Floor of a benchtop incubator's cabinet; 400 a year. Millimetres from the bench below the middle of the cabinet's front: (x right, y back), z up.

- Side panels carry it at z 19.2 on 16 mm flanges. These, and their rear flanges, end at x ±250.5; webs at x ±265.3.
- Front lip under it: to y 22.
- Rear cover: y 565; 3.5 mm screws at z 29, x 0 and ±233.
- M10 feet, 184 N each (75 kg / 4): (±220, 32/520). They screw into weld nuts on top of the floor, which need 12.5 mm holes.
- Drive stand, M4 from below: (±210, 80/245/410), (±72, 422); 310 N sideways (14 kg unbalanced, 12.7 mm throw, 400 rpm).
- M4 threads upward: motor (±72, 480/520), relay (120, 481.2/528.8), terminals (165/225, 480), rectifier (−212, 475), earths (160/185, 530).
- M6 transformer: (−135, 290). Circuit board, M3 threads at z 29.2: (−180/−100, 470/530).
- A key reaches the pulley's M6 screw, (0, 245), from below.
- Cooling air enters near (−120, 150); fingers must not.

Most of this brief is a hole pattern, so the pan is one 2 mm steel sheet, laser-cut, with a single bend. It is powder-coated with the welded shell.

- **Edges.** The sheet reaches x ±263. It laps the side flanges by 12.5 mm for welding and stays 2.3 mm off the webs, clear of their inner bends.
- **Rear flange.** It rises 22 mm to take the cover's three screws in 2.7 mm pilots. At 499 mm long it fits between the sides' rear flanges with 1 mm at each end.
- **Fixings.** The 4 mm holes take pressed-in studs and the 4.2 mm holes pressed-in posts, so what they carry is fastened from above. The stand's holes are 5 mm, which gives its M4 screws 1 mm of play.
- **Air.** Sixteen slots of 40 × 3 mm give about 1,900 mm² and are too narrow for a finger. Their lower edges are broken, as hands reach under the cabinet.
- **Hatch.** A 25 mm hole passes the pulley screw's 10 mm head and its key. A plug closes it afterwards.

CAD program (FreeCAD, mm):

```python
"""Base pan."""

import FreeCAD as App
import Part
from FreeCAD import Vector
from math import cos, radians, sin

X, Y, Z = Vector(1, 0, 0), Vector(0, 1, 0), Vector(0, 0, 1)
CLEAR = {3: 3.4, 3.5: 4, 4: 4.5, 4.2: 4.8, 5: 5.5, 6: 6.6, 8: 9}
PILOT = {3.5: 2.7, 4.2: 3.3}
CLINCH_HOLE = {3: 4.2, 5: 6.4}


def grid(xs, ys):
    return [(x, y) for y in ys for x in xs]


def both(v):
    return -v, v


HALF_W = 266.5
DEPTH = 565
BOTTOM_Z = 18
SKIN = 1.2
FLANGE = 16
OPEN_X = HALF_W - FLANGE
LAP = 22
PAN_T = 2
PAN_Z = BOTTOM_Z + SKIN + PAN_T
REAR_SCREWS = [Vector(x, DEPTH + SKIN, z) for x, z in grid((-233, 0, 233), (29, 682)) + grid(both(255.5), (50, 355, 660))]
FEET = grid(both(220), (32, 520))
INLET, INLET_AT, HATCH_D = (40, 3), (-120, 150), 25  # the pan's air slots, and its hole for the pulley's screw
AXIS_Y = 245
STAND_Y = 195
BRACE_T = 3
JACK_X = 72
BRACE_Y = AXIS_Y + STAND_Y + BRACE_T
STAND_SCREWS = [Vector(x, AXIS_Y + y, PAN_Z - PAN_T) for x, y in grid(both(210), (-165, 0, 165))]
BRACE_SCREWS = [Vector(x, BRACE_Y - 21, PAN_Z - PAN_T) for x in both(JACK_X)]
MOTOR_Y = 500
MOUNT_SLOTS = grid(both(JACK_X), both(20))
MOUNT_STUDS = [Vector(x, MOTOR_Y + y, PAN_Z) for x, y in MOUNT_SLOTS]
TRANSFORMER, RECTIFIER = Vector(-135, 290, PAN_Z), Vector(-212, 475, PAN_Z)
RELAY, TERMINALS = Vector(120, 505, PAN_Z), Vector(195, 480, PAN_Z)
BASE_STUDS = [RELAY + Y * y for y in both(23.8)] + [TERMINALS + X * x for x in both(30)]
EARTHS = {"cord": Vector(185, 530, PAN_Z), "shell": Vector(160, 530, PAN_Z)}  # a stud's place
POWER_BOARD = Vector(-140, 500, PAN_Z - PAN_T + 10)
POWER_HOLES = grid(both(40), both(30))


def holes(shape, places, d, depth=5, normal=Z):
    """Drills the shape at the places, against the normal."""
    return shape.cut([Part.makeCylinder(d / 2, depth, p, normal * -1) for p in places])


def flange(a, b, y, z, t, height):
    """A flange on the sheet's rear edge from x = a to b, with its bend."""
    def bend(r, angle):
        return Vector(a, y + r * sin(radians(angle)), z + 2 * t - r * cos(radians(angle)))

    outer = Part.Arc(bend(2 * t, 0), bend(2 * t, 45), bend(2 * t, 90)).toShape()
    inner = Part.Arc(bend(t, 90), bend(t, 45), bend(t, 0)).toShape()
    leg = Part.makePolygon([bend(2 * t, 90), Vector(a, y + 2 * t, z + height), Vector(a, y + t, z + height), bend(t, 90)])
    root = Part.makeLine(bend(t, 0), bend(2 * t, 0))
    return Part.Face(Part.Wire([outer] + leg.Edges + [inner, root])).extrude(X * (b - a))


def slot(x, y, z, length, width, depth):
    """A slot's solid, centred on x and y, with its length along x."""
    r, c = width / 2, (length - width) / 2
    edges = [
        Part.makeLine(Vector(x - c, y - r, z), Vector(x + c, y - r, z)),
        Part.Arc(Vector(x + c, y - r, z), Vector(x + c + r, y, z), Vector(x + c, y + r, z)).toShape(),
        Part.makeLine(Vector(x + c, y + r, z), Vector(x - c, y + r, z)),
        Part.Arc(Vector(x - c, y + r, z), Vector(x - c - r, y, z), Vector(x - c, y - r, z)).toShape(),
    ]
    return Part.Face(Part.Wire(edges)).extrude(Z * depth)


sheet, back, half = PAN_Z - PAN_T, DEPTH - 2 * PAN_T, HALF_W - 3.5
pan = Part.makeBox(2 * half, back - 4, PAN_T, Vector(-half, 4, sheet))
pan = pan.fuse(flange(1 - OPEN_X, OPEN_X - 1, back, sheet, PAN_T, LAP)).removeSplitter()
pan = holes(pan, REAR_SCREWS[:3], PILOT[3.5], normal=Y)
inlets = grid(both(24), [8 * (i - 3.5) for i in range(8)])
pan = pan.cut([slot(INLET_AT[0] + x, INLET_AT[1] + y, sheet, *INLET, PAN_T) for x, y in inlets])
pan = holes(pan, [Vector(x, y, PAN_Z) for x, y in FEET], 12.5)
pan = holes(pan, [Vector(0, AXIS_Y, PAN_Z)], HATCH_D)
pan = holes(pan, STAND_SCREWS + BRACE_SCREWS, 5, normal=Z * -1)
pan = holes(pan, [TRANSFORMER], CLEAR[6])
pan = holes(pan, BASE_STUDS + MOUNT_STUDS + [RECTIFIER, EARTHS["cord"], EARTHS["shell"]], 4)
pan = holes(pan, [POWER_BOARD + Vector(x, y, 0) for x, y in POWER_HOLES], CLINCH_HOLE[3], 12)

result = pan
Part.show(result)
```
